- Job: the forward lifting eye of a 3.5 t underwater vehicle that comes out of the sea still full of water.
- Datum: the hull's axis; heights are above it, in the middle of the hull.
- It lies flat against an upright aluminium web, 15 mm thick, that stands across the hull. The web has six 17 mm holes, 60 either side of the middle, at heights 480, 560 and 640.
- Eye centre at height 850, for a shackle with a 25 mm pin.
- Load: 60.5 kN along the sling, which leans 7 degrees out of the yoke's plane, away from the web.
- Room: 212 mm between two bars beside it at height 595; a slot of 160 x 40 in the skin at about height 795.
- Seawater; steel shackles rub in the eye.
- 20 a year.

The lean decides the thickness. Its sideways share is 7.4 kN, and it acts 210 mm above the top bolts: 1.55 kN m. Across the two top holes 156 mm of width is left. At 20 mm thick that gives about 150 MPa in bending and 19 in tension, 168 MPa together. In 316, with a yield near 205, that would be a factor of only 1.2, where a lifting eye needs at least 2, and one heave of the ship can use that up. So the plate is duplex stainless steel 1.4462: its yield of at least 450 MPa gives a factor of 2.7. At 16 mm the two would add up to 257 MPa, a factor of only 1.75.

Duplex also needs no coating, and shackles would scrape through any. A flat plate needs only laser cutting, with the holes drilled to size and the edges chamfered 0.5 mm for slings and hands.

It is 190 mm wide at the bolts, which leaves 11 mm to each bar, and tapers from height 700 to about 130 mm where it passes the skin. The eye hole is 32 mm, so the pin goes in easily and the shackle can tilt. Beside it 60 mm of plate remains, at 50 MPa.

The part in build123d (millimetres):

```python
"""Fore yoke, of duplex stainless steel 1.4462: 316 is too weak for it.

Drawn lying flat: y is the height above the hull's axis, and the face at z = 0 lies on the web.
"""

import math
from build123d import *

YOKE_T, YOKE_W, YOKE_HOLE = 20, 190, 32  # the hole takes the 25 mm pin of a 6.5 t shackle
FORE_EYE_Z = 850
EYE_R = 44
FORE_YOKE_Z = 480
YOKE_BOLT_X = 60
YOKE_BOLT_PITCH = 80
YOKE_WINDOW_R = 10
EDGE = 0.5
CLEARANCE = {4: 4.5, 5: 5.5, 6: 6.6, 8: 9, 10: 11, 12: 13.5, 16: 17, 30: 31}
SIDES = (1, -1)  # port, starboard


def pairs(points, z=0):
    """Each point and its mirror image to starboard."""
    return [Pos(side * x, y, z) for x, y in points for side in SIDES]


def lifted(places, z):
    return [place * Pos(0, 0, z) for place in places]


def yoke_bolts(lowest, z=0):
    return pairs([(YOKE_BOLT_X, lowest + k * YOKE_BOLT_PITCH) for k in range(3)], z)


def holes(places, d, depth=None, sink=None):
    """A countersink starts 1 mm out, to run clear of a curved face."""
    with Locations(*lifted(places, 1 if sink else 0)):
        if sink:
            CounterSinkHole(d / 2, sink / 2 + 1, depth + 1, 90)
        else:
            Hole(d / 2, depth)


def yoke_plan(lowest, eye_z, window=None):
    with BuildSketch() as plan:
        with Locations((0, lowest + YOKE_BOLT_PITCH + 15)):
            RectangleRounded(YOKE_W, 2 * YOKE_BOLT_PITCH + 100, 20)
        shoulder, flank = lowest + 2 * YOKE_BOLT_PITCH + 40, EYE_R * math.cos(math.radians(15))
        Polygon((-YOKE_W / 2, shoulder), (YOKE_W / 2, shoulder), (YOKE_W / 2, eye_z - 150), (flank, eye_z + 11), (-flank, eye_z + 11), (-YOKE_W / 2, eye_z - 150), align=None)
        with Locations((0, eye_z)):
            Circle(EYE_R)
            Circle(YOKE_HOLE / 2, mode=Mode.SUBTRACT)
        if window:
            add(rounded(window, YOKE_WINDOW_R), mode=Mode.SUBTRACT)
    return plan.sketch


def rounded(points, r):
    with BuildSketch() as plan:
        Polygon(*points, align=None)
        fillet(plan.vertices(), r)
    return plan.sketch


with BuildPart() as yoke:
    extrude(yoke_plan(FORE_YOKE_Z, FORE_EYE_Z), YOKE_T)
    chamfer(yoke.faces().filter_by(Plane.XY).edges(), EDGE)
    holes(yoke_bolts(FORE_YOKE_Z), CLEARANCE[16])

result = yoke.part
```
